This is the housing of a 1U rack power strip. Datum: centre of the front face, x right, y up, depth backward.

Fourteen modules slide in from the ends. Their faces are 35.9 mm high, flush with the front. Behind them, tongues fill depths 1.6 to 3.2 out to y ±19.95, and their outer 1.3 mm runs on to depth 4.6. Between the tongues' ridges the modules' bodies reach y ±17.05 and run back to depth 19.6; what lies deeper stays within y ±14.3. Live tails end at depth 40.5 and must stay 3 mm from the metal behind them. An insulating film on the back reaches y ±15.95 and comes forward to depth 21.

End caps seat at x ±217. ST2.9 thread-forming screws enter each end at y ±18.25, depths 22.5 and 38. A 4 mm clinch earth stud goes through the back at x -208.5.

Any module may be tugged 100 N up or down, pulled out with 50 N or pushed in with 100 N. Room: 43.65 high with any finish, 50 deep. The metal bonds to earth at stud and ends. Dry rooms; 20,000 a year.

The section is the same from end to end, so it is extruded in aluminium 6063-T6, sawn to 434 mm, drilled for the stud and powder coated. Stud point, grooves and ends stay bare.

Walls are 1.5 mm, and the height is 43.5 to leave room for the coat. The body is 45.5 deep, which puts the back wall's inside at 44, 3.5 mm behind the tails while the faces are flush. A module pushed in moves 0.1 mm before its tongues bear, which leaves 3.4 mm, so 0.4 mm is there for the extrusion's tolerance. A body 45 deep would leave 2.9 mm under a push, too little even before that tolerance. The ports at depth 22.5 hold the ears, which also fit turned round for a wall or bench. There they sit 0.5 mm short of the back, as the ports lie 0.25 in front of mid-depth; a 0.5 mm washer behind the ear on each wall screw fills the gap. The other ports are at 38.

This is asked of the neighbours' designers: end caps 45.5 deep, with their holes still at depths 22.5 and 38, and legs of 23 mm instead of 22.5 on the insulating film, which moves back with the wall and must still come forward to depth 21.

Lips 1.45 thick leave a 36.5 mm opening and overlap each tongue by 1.7 mm. The groove behind is 1.85 deep for a 1.6 mm tongue. A sideways tug would spread the open mouth, so a 1 mm bead stands inside each tongue's ridge with 0.3 mm of play. Both walls then share the 100 N, and 1.4 mm of tongue stays under the lip.

The four screw ports have 2.3 mm bores for the ST2.9 threads. They open toward the middle, so the die needs no core for them.

The part in FreeCAD (millimetres):

```python
"""Body."""

import math

import FreeCAD as App
import Part
from FreeCAD import Vector

HEIGHT = 43.5
LENGTH, DEPTH, BODY_R, OPENING = 434, 45.5, 1.5, 36.5
WALL, LIP, GROOVE, DIE_R = 1.5, 1.45, 1.85, 0.4
BEAD, RIDGE_T, RIDGE_H = 1, 1.3, 1.4  # a ridge on each tongue hooks behind a bead of its groove, so the modules tie the walls together
PORT_D, PORT_OD, PORT_Y, PORT_MOUTH = 2.3, 4.9, 18.25, 60
EAR_PORT = 22.5  # meets the holes in the caps and ears, whatever the body's depth
CAP_PORT = 38
CAP_TONGUE = 1.4
STUD_D = 4
NAME_W = 14
SLIDE = 0.3
GAP = 0.2
TONGUE_H = HEIGHT - 2 * (WALL + SLIDE)
BEAD_GAP = TONGUE_H - 2 * (RIDGE_T + SLIDE + BEAD)
NAME_X = -LENGTH / 2 + CAP_TONGUE + (GAP + NAME_W) / 2

inside, mouth, channel = HEIGHT - 2 * WALL, math.radians(PORT_MOUTH / 2), RIDGE_T + 2 * SLIDE
groove_z = -LIP - GROOVE


def at(y, z):
    return Vector(-LENGTH / 2, y, z)


def bend(start, centre, end):
    """Three points of the shorter arc about centre."""
    outward = (start + end - centre * 2).normalize()
    return start, centre + outward * (start - centre).Length, end


def corner(before, point, after, radius):
    """Three points of the arc that rounds a square corner."""
    start = point + (before - point).normalize() * radius
    end = point + (after - point).normalize() * radius
    return bend(start, start + end - point, end)


def mirrored(arcs, y, z):
    return [tuple(at(p.y * y, p.z * z) for p in reversed(arc)) for arc in reversed(arcs)]


# One side of the section, from the outer bottom corner over the lip to the floor
side = [
    (HEIGHT / 2, -DEPTH),
    (HEIGHT / 2, 0),
    (OPENING / 2, 0),
    (OPENING / 2, -LIP),
    (inside / 2, -LIP),
    (inside / 2, groove_z - RIDGE_H),
    (inside / 2 - channel, groove_z - RIDGE_H),
    (inside / 2 - channel, groove_z),
    (BEAD_GAP / 2, groove_z),
    (BEAD_GAP / 2, groove_z - RIDGE_H - WALL),
    (inside / 2, groove_z - RIDGE_H - WALL),
    (inside / 2, WALL - DEPTH),
]
section = [at(y, z) for y, z in side + [(-y, z) for y, z in reversed(side)]]
rounded = [
    corner(section[i - 1], section[i], section[i + 1], BODY_R if y == HEIGHT / 2 else DIE_R)
    for i, (y, z) in enumerate(side)
]

# Screw ports, open toward the middle
port_r, hole_r = PORT_OD / 2, PORT_D / 2


def polar(radius, angle):
    """Point about the port's axis, with the angle from the middle of its mouth."""
    return at(PORT_Y - radius * math.cos(angle), radius * math.sin(angle))


outer_r, inner_r = port_r - DIE_R, hole_r + DIE_R
outer_angle = mouth + math.asin(DIE_R / outer_r)
inner_angle = mouth + math.asin(DIE_R / inner_r)
outer_lip = polar(math.sqrt(outer_r**2 - DIE_R**2), mouth)
inner_lip = polar(math.sqrt(inner_r**2 - DIE_R**2), mouth)
half = [
    corner(at(inside / 2, DEPTH), at(inside / 2, port_r), at(PORT_Y, port_r), DIE_R),
    bend(at(PORT_Y, port_r), at(PORT_Y, 0), polar(port_r, outer_angle)),
    bend(polar(port_r, outer_angle), polar(outer_r, outer_angle), outer_lip),
    bend(inner_lip, polar(inner_r, inner_angle), polar(hole_r, inner_angle)),
]
hole = (polar(hole_r, inner_angle), polar(hole_r, math.pi), polar(hole_r, -inner_angle))
port = half + [hole] + mirrored(half, 1, -1)
ports = [
    tuple(p - Vector(0, 0, depth) for p in arc)
    for depth in (EAR_PORT, CAP_PORT)
    for arc in port
]

arcs = rounded[:-1] + ports + rounded[-1:]
arcs += mirrored(arcs, -1, 1)
edges = []
for arc, following in zip(arcs, arcs[1:] + arcs[:1]):
    edges.append(Part.Arc(*arc).toShape())
    if (following[0] - arc[2]).Length > 1e-6:
        edges.append(Part.makeLine(arc[2], following[0]))
body = Part.Face(Part.Wire(edges)).extrude(Vector(LENGTH, 0, 0))

# earth stud
stud = Part.makeCylinder(STUD_D / 2, 2 * WALL, Vector(NAME_X, 0, -WALL - DEPTH))

result = body.cut(stud)
Part.show(result)
```
